- First wheel of a quadcopter's rotor drive; it sits on the motor's shaft.
- Distances run from the face of the motor's can along the shaft.
- Shaft: 1.0 mm, ends at 5.0, knurled to 1.05 mm between 2.0 and 4.5. A boss on the can reaches 0.5. The motor's seat, from 0 to 1.0, has a 4.6 mm hole that the pinion must pass at assembly. The housing's floor is at 6.4.
- Mating gear: acetal, 62 teeth, module 0.3, 20° pressure angle, profile shift -0.4, tip diameter 18.96 mm, root diameter 17.49 mm. Its teeth lie between 1.7 and 4.2, and it can float 0.3 mm away from the motor.
- Shaft centres: 10.8 mm, possibly 0.1 mm less.
- Torque up to 1.5 mN·m at about 35,000 rpm, 46,000 rpm free. It runs dry, in household dust.
- Quantity: 400,000 a year.

The centres fix the tooth count: 2 × 10.8 / 0.3 - 62 = 10. So few teeth would be undercut, so I shift the profile by +0.4, which balances the gear's -0.4 and keeps the centres standard.

The tips are shortened to 3.75 mm across and the roots are cut deep. At 10.8 mm the smallest tip-to-root gap is 0.13 mm, so the pair still turns if the centres come out 0.1 mm short.

The tooth force is 1.5 mN·m / 1.5 mm = 1.0 N. Over 2.5 mm of contact, with a form factor near 0.3, the root sees about 4.4 MPa. Moulded PA6 carries that and runs dry against a plastic gear.

A width of 3.3 mm passes the gear by 0.4 mm at each end, more than its float. The 0.97 mm bore presses onto the shaft and the knurl bites into it. A countersink on the motor side leads the shaft in, and 0.7 mm of plastic remains under the teeth.

CAD program (build123d, mm):

```python
"""Pinion. z = 0 is the end away from the motor, 4.6 mm from the can's face; z points toward the motor."""

import functools
import math
from build123d import *

MODULE = 0.3
PINION_TEETH = 10
SHIFT = 0.4
BACKLASH = 0.1
MOTOR_SHAFT_D = 1
PINION_W = 3.3


def polar(r, angle):
    return r * math.cos(math.radians(angle)), r * math.sin(math.radians(angle))


def teeth(count, shift):
    """The outline of an involute wheel, with a tooth on +x. The roots are deep enough for centres that are moulded 0.1 short."""
    pitch, pressure = MODULE * count / 2, math.radians(20)
    base, root, tip = pitch * math.cos(pressure), pitch + MODULE * (shift - 1.45), pitch + MODULE * (shift + (0.85 if shift > 0 else 1))
    involute = lambda a: math.tan(a) - a
    half = lambda r: math.degrees((MODULE * (math.pi / 2 + 2 * shift * math.tan(pressure)) - BACKLASH / 2) / (2 * pitch) + involute(pressure) - involute(math.acos(min(base / r, 1))))
    start, edges = max(base, root), []
    for k in range(count):
        a, radii = 360 * k / count, (start, (start + tip) / 2, tip)
        rise, fall = ([polar(r, a + s * half(r)) for r in radii] for s in (-1, 1))
        foot, heel = polar(root, a + half(start)), polar(root, a + 360 / count - half(start))
        edges += [Edge.make_three_point_arc(*rise), Edge.make_line(rise[2], fall[2]), Edge.make_three_point_arc(*fall[::-1]), Edge.make_line(foot, heel)]
        if start > root:
            edges += [Edge.make_line(fall[0], foot), Edge.make_line(heel, polar(start, a + 360 / count - half(start)))]
    return Face(Wire.combine(edges)[0])


@functools.cache
def make_pinion():
    with BuildPart() as pinion:
        extrude(teeth(PINION_TEETH, SHIFT), PINION_W, dir=(0, 0, 1))
        with Locations((0, 0, PINION_W)):
            CounterSinkHole((MOTOR_SHAFT_D - 0.03) / 2, 0.7, counter_sink_angle=60)
    return pinion.part


result = make_pinion()
```
